- Purpose: at least 1 kg of extra weight, as low as possible, inside the hollow base of a laboratory stand that must not tip on a 10° slope.
- Datum: a point on the bench under the stand's column; x right, y to the rear, z up.
- Seats: two bosses facing down at z = 18, at (−75, 5) and (60, 20), each with a hole for a 4.2 mm tapping screw.
- Room: the base's inner walls stand at x = −129, y = −49 and y = 51. On the right front the wall is an arc of 150 mm radius about (189, −110). Foot bosses, 12 mm across, stand at (−120, −38), (−112, 39) and (112, 39). Ribs under the base's deck end at z = 18 between x = −103 and 101 and between y = −47 and 49; beyond that they reach down to z = 12.
- Above: the end of an M6 rod comes down to z = 17 at (0, −12.5). Other screw heads end at z = 20.
- Below: the base's lower edge is at z = 10, on rubber feet.
- Spilt water and solvent may creep underneath.
- Quantity: 2,000 a year.

Weight in little height calls for steel, and a flat plate needs only laser cutting. From the seats at z = 18 down to the base's edge at z = 10 there are 8 mm, and the plate fills them without coming nearer the bench than the base does.

It measures 202 × 94 mm, with the right front corner cut off straight. That cut passes the curved wall with about 3 mm to spare, and a full corner would run into it. The area left is about 168 cm², so the mass is 168 × 0.8 × 7.85 = 1,060 g.

Two 6 mm holes pass the 4.2 mm screws with room for the scatter of a cast base. A 12 mm hole at (0, −12.5) clears the rod's end, which reaches 1 mm into the plate's thickness. Corners are rounded to 3 mm. An 8 µm zinc coat protects the mild steel from water that creeps in.

The part in build123d (millimetres):

```python
"""Ballast. z = 0 is its underside, which lies 10 mm above the bench."""

from math import acos, radians, sin, tan
from build123d import *

BALLAST_T, BALLAST_SCREWS = 8, [(-75, 5), (60, 20)]
STRUT_Y = -12.5
FACING = Rot(90, 0, 0)
CUT = Mode.SUBTRACT


def spans(points):
    """A profile as lines (a, b) and arcs (a, middle, b), with its corners rounded."""
    out, last = [], None
    for k, p in enumerate(points):
        here = Vector(*p[:2])
        if len(p) == 3:
            a, b = ((Vector(*points[i % len(points)][:2]) - here).normalized() for i in (k - 1, k + 1))
            half = acos(a.dot(b)) / 2
            start, end = here + a * (p[2] / tan(half)), here + b * (p[2] / tan(half))
            out += [(last, start)] * (last is not None) + [(start, here + (a + b).normalized() * (p[2] / sin(half) - p[2]), end)]
            last = end
        else:
            out += [(last, Vector(*p[2:]), here) if len(p) == 4 else (last, here)] * (last is not None)
            last = here
    return [s for s in out if (s[0] - s[-1]).length > 1e-6]


def outline(points):
    runs = spans(points)
    runs += [(runs[-1][-1], runs[0][0])] * ((runs[-1][-1] - runs[0][0]).length > 1e-6)
    face = Face(Wire([Edge.make_line(*s) if len(s) == 2 else Edge.make_three_point_arc(*s) for s in runs]))
    return face if face.normal_at().Z > 0 else -face


def filled(profile):
    """A profile closed along the axis."""
    return [(0, profile[0][1])] * (profile[0][0] > 0) + profile + [(0, profile[-1][1])] * (profile[-1][0] > 0)


def turn(profile, mode=Mode.ADD, at=Location()):
    """Revolves a closed profile about z."""
    return add(at * Solid.revolve(FACING * outline(profile), 360, Axis.Z), mode=mode)


def pad(points, z0, z1, draft=0, mode=Mode.ADD, at=Location()):
    """Extrudes an outline from z0 to z1; it narrows on its way by the draft."""
    face = Pos(0, 0, z0) * outline(points)
    solid = Solid.extrude_taper(face if z1 > z0 else -face, (0, 0, z1 - z0), draft) if draft else Solid.extrude(face, (0, 0, z1 - z0))
    return add(at * solid, mode=mode)


def rounds(places, d, z0, z1, draft=0, mode=Mode.ADD, at=Location()):
    """Bosses or holes from z0 to z1, d across at z0."""
    with Locations(*[at * Pos(*p) for p in places]):
        turn(filled([(d / 2, z0), (d / 2 - abs(z1 - z0) * tan(radians(draft)), z1)]), mode)


def ballast_outline(grow=0):
    left, right, front, back = -102 - grow, 100 + grow, -46 - grow, 48 + grow
    return [(left, front, 3), (42 + grow / 2, front, 3), (right, 22 - grow / 2, 3), (right, back, 3), (left, back, 3)]


with BuildPart() as plate:
    pad(ballast_outline(), 0, BALLAST_T)
    rounds(BALLAST_SCREWS, 6, 0, BALLAST_T, mode=CUT)
    rounds([(0, STRUT_Y)], 12, 0, BALLAST_T, mode=CUT)

result = plate.part
```
